A laser scanner looks out of a slot round the front of a delivery robot. This part closes the slot off from the electronics behind and below. Positions are from the floor under the drive axle's middle, y rearward.
1. The beam sweeps 183 degrees from (0, -205), in a slot from z = 169 to 183. Nothing may stand in it or reflect it.
2. The scanner's round turret, 53 mm across, rises through the part to z = 183.
3. The deck's underside is at z = 184. It has holes for 3.5 mm screws, driven from above, at (±60, -146) and (±150, -134).
4. The outer skirt's inner face lies at y = -257 at the nose and x = ±249 at y = -126.
5. Posts of 20 mm diameter stand at (±192, -112).
6. Spilt drinks and mop water may enter. It carries no load, except that the skirt's upper edge bears on it when pushed in. 3,000 a year are needed.

What is needed is a floor under the beam and a wall behind it, in one piece so that no joint leaks. Black ABS reflects little, and injection moulding gives both 2.5 mm walls at once; the mould opens vertically.

The floor's top is at z = 168.5, just under the slot. It stops about 0.4 mm short of the skirt at the nose and 1 mm at the sides, and at y = -124 behind, 2 mm clear of the posts. When the skirt is pushed in, it closes its gap and bears on the floor's edge, which is stiff in that direction. A 56 mm hole leaves the tapered turret about 2 mm all round; neither this gap nor the one along the skirt is sealed, so a heavy spill can run down at both.

The back wall rises to the deck. It runs straight behind the scanner at y = -170, then slants to y = -127 at the sides. The beam reaches only 1.5 degrees behind square, about 7 mm at the sides, so the wall stays well out of it.

Four screw bosses, 7 mm across with 2.8 mm holes, stand behind the wall, hidden from the beam. Inside corners at the wall's foot are rounded, which helps the melt flow and makes wiping easier.

CAD program (build123d, mm):

```python
"""Slot liner."""

import math
from build123d import *

WALL = 3  # moulded shells
DRAFT = 1
COVE = WALL / 2  # inside corners between their walls
FAR = 700  # cutters reach this far
WAIST_Y = -85  # the widest place, where the skirts part
FRONT_PLAN = [(1, 0), (0.993, 0.4), (0.985, 0.76), (0.81, 0.98), (0.43, 1), (0, 1)]  # Bezier poles of a quarter of the plan
REAR_PLAN = [(1, 0), (0.988, 0.49), (0.93, 0.83), (0.81, 1), (0.59, 1), (0, 1)]
BASE_HALF, BASE_FRONT, BASE_REAR = 254, -261, 265
SLOT_Z = 176
SLOT_H = 14
DECK_Z = 184
LIDAR_Y = -205
LIDAR_W = 56
LINER_T, LINER_REAR, LINER_WALL, LINER_BOSSES = 2.5, -124, [(40, -170), (255, -127)], [(60, -146), (150, -134)]


def tan(degrees):
    return math.tan(math.radians(degrees))


def slab(x=(-FAR, FAR), y=(-FAR, FAR), z=(-FAR, 2 * FAR)):
    return Solid.make_box(x[1] - x[0], y[1] - y[0], z[1] - z[0], Plane((x[0], y[0], z[0])))


def both_sides(corners):
    """Corners on the left, then their mirror images on the right."""
    return [*corners, *[(-c[0], *c[1:]) for c in corners[::-1]]]


def outline(corners):
    """A flat face from corners (x, y) or (x, y, radius)."""
    arcs = []
    for before, corner, after in zip([corners[-1], *corners], corners, [*corners[1:], corners[0]]):
        at, r = Vector(corner[:2]), corner[2] if len(corner) > 2 else 0
        a, b = (Vector(before[:2]) - at).normalized(), (Vector(after[:2]) - at).normalized()
        half = math.radians(a.get_angle(b)) / 2
        arcs.append((at + a * r / math.tan(half), at + (a + b).normalized() * (r / math.sin(half) - r), at + b * r / math.tan(half)) if r else (at,))
    edges = [Edge.make_three_point_arc(*arc) for arc in arcs if len(arc) == 3]
    face = Face(Wire(edges + [Edge.make_line(p[-1], q[0]) for p, q in zip(arcs, arcs[1:] + arcs[:1])]))
    return face if face.normal_at().Z > 0 else -face


def taper(at, way, d, length, draft=0.5):
    """A round boss or core pin that starts with diameter d and grows by its draft."""
    return Solid.make_cone(d / 2, d / 2 + length * tan(draft), length, Plane(at, z_dir=way))


def round_end(body, end, r=COVE):
    """A body with the edges of its lowest (0) or highest (-1) face rounded."""
    return body.fillet(r, body.faces().sort_by(lambda f: f.normal_at().Z)[end].edges())


def plan(half, front, rear, z_front, z_rear):
    """The base's outline, in a plane that may slope from front to rear."""
    def pole(side, u, y):
        return side * half * u, y, z_front + (z_rear - z_front) * (y - front) / (rear - front)
    quarters = ((1, FRONT_PLAN, front, 1), (-1, FRONT_PLAN, front, -1), (-1, REAR_PLAN, rear, 1), (1, REAR_PLAN, rear, -1))
    return Wire([Edge.make_bezier(*[pole(side, u, WAIST_Y + (end - WAIST_Y) * v) for u, v in poles[::way]]) for side, poles, end, way in quarters])


def level_plan(z, inset, nose=0):
    return plan(BASE_HALF - inset, BASE_FRONT + inset - nose, BASE_REAR - inset, z, z)


def liner_room(back=0):
    """What lies in front of the liner's back wall."""
    sections = [Pos(0, way * 12 * tan(DRAFT) * (1 - 2 * back / LINER_T) + back, SLOT_Z + way * 12) * outline(both_sides([*LINER_WALL, (LINER_WALL[1][0], -300)])).outer_wire() for way in (-1, 1)]
    return Solid.make_loft(sections, ruled=True)


floor = SLOT_Z - SLOT_H / 2 - 0.5
with BuildPart() as liner:
    add(Solid.make_loft([level_plan(floor - LINER_T, 4.7), level_plan(floor, 4.6), level_plan(DECK_Z, 8)], ruled=True))
    add(slab(y=(LINER_REAR, FAR)), mode=Mode.SUBTRACT)
    for room in (liner_room() & slab(z=(floor, FAR)), slab(z=(floor, DECK_Z + 1)).cut(liner_room(LINER_T))):  # before and behind the back wall
        add(round_end(room, 0, LINER_T / 2), mode=Mode.SUBTRACT)
    for x, y in both_sides(LINER_BOSSES):
        add(taper((x, y, DECK_Z), (0, 0, -1), 7, DECK_Z - floor + 1))
        add(taper((x, y, DECK_Z), (0, 0, -1), 2.8, DECK_Z - floor, -0.5), mode=Mode.SUBTRACT)
    add(taper((0, LIDAR_Y, floor - 5), (0, 0, 1), LIDAR_W, 8, DRAFT), mode=Mode.SUBTRACT)

result = liner.part
```
